A wafer lift's tray screens the wafers from the mechanism below. Datum: under the cassette's H-bar, at the midline; plus is toward the operator.

- It lies on a plate from −79 to 125.5, 116 either side.
- Corner guides reach 148, ±145; their M3 screws rise through 139.5, ±114 and 121.5, ±134.
- M3 screws pass at 114, 0; −70, ±55.5; −10.5, ±14; 88.5 and 98, ±70; −41, ±105; M2.5 at 100.5, ±55.5.
- Spare M3: 84 and 93.5 at ±106 and ±88; 66.5 and 76 at ±83; 57, 66.5 and 76 at ±65; −56 and −28 at ±106; −69 at ±109; 114 at ±103.
- A 6.5 spring passes at 0, 37 away from the column.
- Screen 145 toward the transfer arm and 160 aside, but leave its path, 35 either side beyond −133, open.
- A fixed arm passes at 152.5, a cover 168.5 aside. The lift runs only inside the loader's enclosure.
- 100 N on a corner; isopropanol; 150 a year.

The tray has to reach far past the plate that carries it, yet stay light enough to lift. A flat 6061 sheet, 297 × 325 × 2, weighs about 0.5 kg; in stainless it would be 1.5.

A hand on an overhanging corner bends it across a diagonal, which gives about 3 × 100 / 2² = 75 MPa at any distance from the tip. That is well under yield, so the edges need no folds. The corners are rounded to 8 for hands and wiping cloths.

Toward the operator it ends at 148, under the guides' outer edge and 4.5 short of the fixed arm. At the side it clears the cover by 6. The moving tray could shear a finger at either gap, so the lift must run only inside the enclosure. A notch 74 wide and 18 deep leaves the transfer arm's path open.

All outlines and holes are cut by laser in one go, with 3.4 holes for M3 and one of 9 for the spring. The guides' four holes are then countersunk from below. Grey anodising stands up to isopropanol.

The part in CadQuery (millimetres):

```python
"""Tray, its underside at z = 0.

The brief's datum lies at x = 128, y = 0; +x is toward the operator, +y away from the column.
"""

import cadquery as cq

CLEAR = {2: 2.4, 2.5: 2.9, 3: 3.4, 4: 4.5, 5: 5.5, 6: 6.6}
SUNK_HEAD = {2: (4.48, 1.3), 2.5: (5.6, 1.5), 3: (6.72, 2), 4: (8.96, 2.5)}  # ISO 10642: across, key
TRAY_T = 2
TRAY_Y = (-21, 276)
TRAY_W = 325
TRAY_R = 8
NOTCH_W, NOTCH_DEPTH, NOTCH_R = 74, 18, 3
TRAY_SCREWS = [(242, 0)]
DECK_SCREWS = [(58, s * 55.5) for s in (-1, 1)]
FRONT_SPARES, REAR_SPARES = [(59, s * 109) for s in (-1, 1)], [(242, s * 103) for s in (-1, 1)]  # open threads at the corners of the levelled plate
LOCATOR_PITCH = 9.5  # of a locator's two screws
SPARE_ROWS, SPARE_RESTS = [(212, 106, 2), (212, 88, 2), (194.5, 83, 2), (185, 65, 3)], [(72, 106), (100, 106)]  # a row's first hole and count; single holes
SPARE_FIXINGS = [(y + k * LOCATOR_PITCH, v) for y, v, count in SPARE_ROWS for k in range(count)] + SPARE_RESTS
DECK_SPARE_HOLES = [(y, s * v) for s in (-1, 1) for y, v in SPARE_FIXINGS]  # open threads for the locators and rests of other cassettes
GUIDE_FIXINGS = [(267.5, 114), (249.5, 134)]
CASSETTE_GUIDE_SCREWS = [(y, s * v) for s in (-1, 1) for y, v in GUIDE_FIXINGS]
LOCATOR_FIXINGS = [(216.5 + k * LOCATOR_PITCH, 70) for k in range(2)]
REST_POINTS = [(228.5, -55.5), (228.5, 55.5)]
FRONT_REST_POINTS = [(87, s * 105) for s in (-1, 1)]
HBAR_Y = 128
HBAR_SCREWS = [(117.5, -14), (117.5, 14)]
LOCATOR_SCREWS = [(y, s * v) for s in (-1, 1) for y, v in LOCATOR_FIXINGS]
DECK_HOLES = DECK_SCREWS + LOCATOR_SCREWS + HBAR_SCREWS + FRONT_REST_POINTS + FRONT_SPARES + DECK_SPARE_HOLES  # for M3, through deck and tray into the levelled plate
PLUNGER_V = 37
PLUNGER_HOLE = 9

notch = (
    cq.Workplane("XY", origin=(TRAY_Y[0], 0, 0))
    .box(2 * NOTCH_DEPTH, NOTCH_W, TRAY_T, centered=(True, True, False))
    .edges("|Z")
    .fillet(NOTCH_R)
)

tray = (
    cq.Workplane("XY", origin=(TRAY_Y[0], 0, 0))
    .box(TRAY_Y[1] - TRAY_Y[0], TRAY_W, TRAY_T, centered=(False, True, False))
    .edges("|Z")
    .fillet(TRAY_R)
    .cut(notch)
)

# the notch's two corners at the tray's edge
tray = (
    tray.edges("|Z")
    .edges(cq.selectors.BoxSelector(
        (TRAY_Y[0] - 1, -NOTCH_W / 2 - 1, -1),
        (TRAY_Y[0] + 1, NOTCH_W / 2 + 1, TRAY_T + 1),
    ))
    .fillet(NOTCH_R / 2)
)

tray = (
    tray.faces(">Z")
    .workplane(origin=(0, 0, 0))
    .pushPoints(TRAY_SCREWS + DECK_HOLES + REAR_SPARES)
    .hole(CLEAR[3])
    .pushPoints([(HBAR_Y, PLUNGER_V)])
    .hole(PLUNGER_HOLE)
    .pushPoints(REST_POINTS)
    .hole(CLEAR[2.5])
)

# countersunk from below
tray = (
    tray.faces("<Z")
    .workplane(origin=(0, 0, 0))
    .pushPoints(CASSETTE_GUIDE_SCREWS)
    .cskHole(CLEAR[3], SUNK_HEAD[3][0], 90)
)

result = tray
```
